The gap beside the plug-in modules in a rack unit's bay face, on the left as seen from the connector panel at the other end, has to be shut, so that cooling air can't circle back and no hand gets in. With x from the unit's middle, y 0 at the bay face (inward negative) and z from the tray's underside, the gap runs from the tray side at x −219 to a module at x −174.7, between floor z 1 and cover z 43; a guide's 1 mm web at x −176 to −175 ends at y −1.5, but its tab, z 36-40, comes forward to y 0 and wants sideways support. The cover has a lip down to z 40 along the tray side and a tab there down to z 31 at y −21 to −35, and M3 screws arrive through the floor at x −208/−184, y −7 and through the side at y −28, z 7.

A small folded panel does this: 1 mm galvanised steel, turret punched, bent three times, with powder outside to match the case.

Its face runs to x −175.3, 0.6 short of the module, so it can't rub. That free edge overlaps the guide's web by 0.7 mm, and the web's end backs it when someone pushes. Above z 35.8 the edge steps back to x −176.2. The guide's tab fits in the step with 0.2 mm of play and is kept from leaning outward.

Flanges 12 deep lie on the floor and under the cover. The floor flange has two tapped collars. The side screw sits 28 mm in, so the side flange runs back 34 mm, but only below z 20. Above that it is 12 deep and stays clear of the cover's tab.

The model, in FreeCAD:

```python
"""Left filler."""

import math

import FreeCAD as App
import Part
from FreeCAD import Vector

W, D, H = 440, 400, 44
T, R = 1, 1  # sheet and inner bend radius
SEAM = 0.2  # play of what goes inside the tray's sides and under the cover
INSIDE = W / 2 - T - SEAM  # outer faces of the flanges that go between the tray's sides
CORNER = 216.5  # floor and cover flanges end here, clear of the corner bends
FLANGE, FLANGE_SCREW = 12, 7  # inner flanges
END_Z = (3.5, 39.3)  # end flanges pass between the tray's bend and the cover's lip
SIDE_Z = (7, 36)  # two rows of holes in each side
COLLAR_H = 1.1
REAR_SCREW_Y = 372
MODULE_W = 126
BAY_PLAY, RIB_H = 0.3, 1.4
BAY_PITCH = T + MODULE_W + 2 * BAY_PLAY + RIB_H
GUIDE_X = [-176 + BAY_PITCH * i for i in range(3)]
GUIDE_GAP = 0.5  # to the bulkhead and to the fillers
GUIDE_TAB_Z = 36
TAB_PLAY = 0.2
FILLER_END, FILLER_STRAP_Z = 34, 20
LEFT_FILLER = {"face": GUIDE_X[0] + T - BAY_PLAY, "step": GUIDE_X[0] - TAB_PLAY,
               "flange": GUIDE_X[0] - RIB_H - GUIDE_GAP, "screws": (-208, -184)}
BEND = R + T


def profile(corners):
    """A face from its corners, each a point and the radius that rounds it."""
    edges = []
    last = corners[-1][0]  # the last corner is sharp
    for i, (corner, radius) in enumerate(corners):
        before = (corners[i - 1][0] - corner).normalize() * radius
        after = (corners[(i + 1) % len(corners)][0] - corner).normalize() * radius
        start, end = corner + before, corner + after
        edges.append(Part.LineSegment(last, start).toShape())
        if radius:
            middle = corner + (before + after) * (1 - math.sqrt(0.5))
            edges.append(Part.Arc(start, middle, end).toShape())
        last = end
    return Part.Face(Part.Wire(edges))


def upright(left, right):
    """A wall on y = 0 with flanges on the floor and under the cover."""
    bottom, top = T, H - T
    return profile([
        (Vector(left, -FLANGE, bottom), 0),
        (Vector(left, 0, bottom), BEND),
        (Vector(left, 0, top), BEND),
        (Vector(left, -FLANGE, top), 0),
        (Vector(left, -FLANGE, top - T), 0),
        (Vector(left, -T, top - T), R),
        (Vector(left, -T, bottom + T), R),
        (Vector(left, -FLANGE, bottom + T), 0),
    ]).extrude(Vector(right - left, 0, 0))


def collars(body, places, direction, d=3):
    # Tapped collars, drawn inward from the sheet's outside; their rounded roots are left sharp
    outside = [Part.makeCylinder((d + T) / 2, T + COLLAR_H, p, direction) for p in places]
    bore = [Part.makeCylinder(d / 2, T + COLLAR_H, p, direction) for p in places]
    return body.multiFuse(outside).cut(bore)


filler = LEFT_FILLER

# Shuts the bay face beside the modules; a guide's end backs its free edge
panel = profile([
    (Vector(filler["face"], 0, END_Z[0]), 0),
    (Vector(-INSIDE, 0, END_Z[0]), BEND),
    (Vector(-INSIDE, -FILLER_END, END_Z[0]), 0),
    (Vector(-INSIDE + T, -FILLER_END, END_Z[0]), 0),
    (Vector(-INSIDE + T, -T, END_Z[0]), R),
    (Vector(filler["face"], -T, END_Z[0]), 0),
]).extrude(Vector(0, 0, END_Z[1] - END_Z[0]))
panel = panel.cut(  # room for the cover's tab
    Part.makeBox(W, FILLER_END, H, Vector(-W / 2, -FLANGE - FILLER_END, FILLER_STRAP_Z))
)
panel = panel.cut(  # and for the guide's
    Part.makeBox(2 * T, 2 * T, H, Vector(filler["step"], -T, GUIDE_TAB_Z - TAB_PLAY))
)
panel = panel.fuse(upright(-CORNER, filler["flange"]))
panel = collars(panel, [Vector(x, -FLANGE_SCREW, T) for x in filler["screws"]],
                Vector(0, 0, 1))
panel = collars(panel, [Vector(-INSIDE, REAR_SCREW_Y - D, SIDE_Z[0])],
                Vector(1, 0, 0))

result = panel.removeSplitter()
Part.show(result)
```
